- Holds an idler roller on the end of an air cylinder's rod and presses it against a cable.
- Datum: the rod's end face, upward toward the cable.
- Rod: 8 mm across, M4 thread in its end, free to turn. A spring 12 mm across round the rod pushes on the yoke's underside.
- Idler: 30 mm across, 12 mm wide, with a groove 1.8 mm deep for the cable and a 1.5 mm washer on each side, on a 5 mm pin 20 mm long. Its axis is 26 mm up and must stay square to the cable.
- The yoke passes through a window 21.6 mm wide across the cable and 33 mm long, in a plate from 14.5 to 18 mm up. It travels 4 mm down and 1 mm up.
- The cable's underside is 39 mm up.
- One yoke holds a sensor, 4 mm across, facing the idler's side 8 mm below its axis. Its lead comes out sideways, into a notch 9 mm wide in that side of the window.
- Closing force 68 N; damp; 24 a year.

The rod can turn, so something else must keep the idler square to the cable. The window does it: the yoke is 21 mm wide in a 21.6 mm opening, so 0.3 mm on each side guides it without a separate key.

It is milled from 6061-T6, 22 mm long and 32 mm high. The top stays 7 mm below the cable. A slot of 15.2 mm takes idler and washers with 0.2 mm of play and leaves 2.9 mm cheeks. The pin ends 0.5 mm inside each outer face, so each cheek carries 34 N on 2.4 mm of a 5 mm pin, only 2.8 MPa. The pin's holes are reamed in line before the slot is milled, while the block is still solid, and grip the pin by 0.02 mm.

The slot's floor lies 2 mm under the idler. An M4 screw goes down through it into the rod, and a counterbore 4.2 mm deep keeps its head below the floor, clear of the roller. The sensor's 4 mm hole is in every yoke, so there is one part to stock.

CAD program (CadQuery, mm):

```python
"""Yoke. The rod's end face lies at z = 62, and the cable runs along Y."""

import cadquery as cq

CLEAR = {2.5: 2.7, 3: 3.4, 4: 4.5, 5: 5.5, 6: 6.6}
CAP_HEAD = {2.5: (4.5, 2), 3: (5.5, 2.5), 4: (7, 3), 5: (8.5, 4), 6: (10, 5)}  # diameter, key
PRESS = 0.02
TETHER_Z = 104
ROLLER_D = 30
NIP = 16
IDLER_Z = TETHER_Z - NIP
YOKE_Z = (62, 94)
YOKE_W = 21
YOKE_L = 22
YOKE_GAP = 15.2
IDLER_PIN = 5

YOKE_FLOOR, READER_R = IDLER_Z - ROLLER_D / 2 - 2, 8

body = (
    cq.Workplane("XY", origin=(0, 0, YOKE_Z[0]))
    .box(YOKE_W, YOKE_L, YOKE_Z[1] - YOKE_Z[0], centered=(True, True, False))
    .edges("|X and >Z")
    .fillet(6)
)
gap = (
    cq.Workplane("XY", origin=(0, 0, YOKE_FLOOR))
    .rect(YOKE_GAP, 2 * YOKE_L)
    .extrude(YOKE_Z[1] - YOKE_FLOOR)
)
pin_d = IDLER_PIN - PRESS

result = (
    body.cut(gap)
    .copyWorkplane(cq.Workplane("YZ", origin=(YOKE_W / 2, 0, 0)))
    .pushPoints([(0, IDLER_Z)])
    .cskHole(pin_d, pin_d + 2 * 0.3, 90)
    .pushPoints([(0, IDLER_Z - READER_R)])
    .hole(4, YOKE_W / 2)
    .copyWorkplane(cq.Workplane("XY", origin=(0, 0, YOKE_FLOOR)))
    .pushPoints([(0, 0)])
    .cboreHole(CLEAR[4], CAP_HEAD[4][0] + 0.5, 4.2)
)
```
